Over each tyre of a patrol robot, a small laser sensor watches the floor ahead for stairs and open hatches. Design what holds it to the robot's welded aluminium tub.

- The sensor's axis lies 88 mm out from the tub's flat, upright side. It points 45 degrees downward, along the direction of travel.
- The sensor has an M12 body 30 mm long, a 16 mm head in front and a nut 16 mm across flats behind. It weighs 20 g.
- It looks at the floor from about 370 mm away. One degree of sag or twist moves its spot by up to 9 mm.
- The body shell passes 20 mm from the sensor's axis on the upper forward side, and 27 mm beyond it outward.
- Shocks reach 7 g, with steady shaking from the tyre and spray from the floor.
- 400 a year are needed.

The load is tiny, so stiffness decides: the sensor has to keep its aim at the end of an 88 mm reach. A flat strip of 2 mm sheet, 30 mm wide, has a second moment of only 20 mm⁴ and would quiver. Bending both edges back into 12 mm flanges raises it to about 1,200 mm⁴, sixty times as much, for two bends.

The part is a channel of 5052 sheet, laser-cut, bent, then welded to the tub's side at 45 degrees. Its width of 30 mm leaves 5 mm to the shell and 26 mm between the flanges, where the 16 mm nut fits. The flanges point away from the floor, so they don't enter the sensor's view.

A 12.3 mm hole takes the M12 body. The channel runs 14 mm past the hole's centre, which supports the sensor's head all round and stays 13 mm short of the shell.

CAD program (CadQuery, mm):

```python
"""Drop arm. About its sensor, which looks along z."""

import cadquery as cq

SHEET = 2
SEAM = 0.1  # root gap on each side of a weld
BEND = 2 * SHEET  # outside radius; the inside is bent at a radius of SHEET

TUB_X = 140
DROP = cq.Vector(228, -260, 264)
DROP_ARM = (30, 12)
DROP_END = 14

(width, flange), reach = DROP_ARM, DROP.x - TUB_X - SEAM

result = (
    cq.Workplane("YZ", origin=(-reach, 0, 0))
    .moveTo(-width / 2, -flange)
    .lineTo(-width / 2, -BEND)
    .tangentArcPoint((BEND, BEND))
    .lineTo(width / 2 - BEND, 0)
    .tangentArcPoint((BEND, -BEND))
    .lineTo(width / 2, -flange)
    .lineTo(width / 2 - SHEET, -flange)
    .lineTo(width / 2 - SHEET, -BEND)
    .tangentArcPoint((-SHEET, SHEET))
    .lineTo(-width / 2 + BEND, -SHEET)
    .tangentArcPoint((-SHEET, -SHEET))
    .lineTo(-width / 2 + SHEET, -flange)
    .close()
    .extrude(reach + DROP_END)
    .faces(">Z")
    .workplane(origin=(0, 0, 0))
    .hole(12.3)
)
```
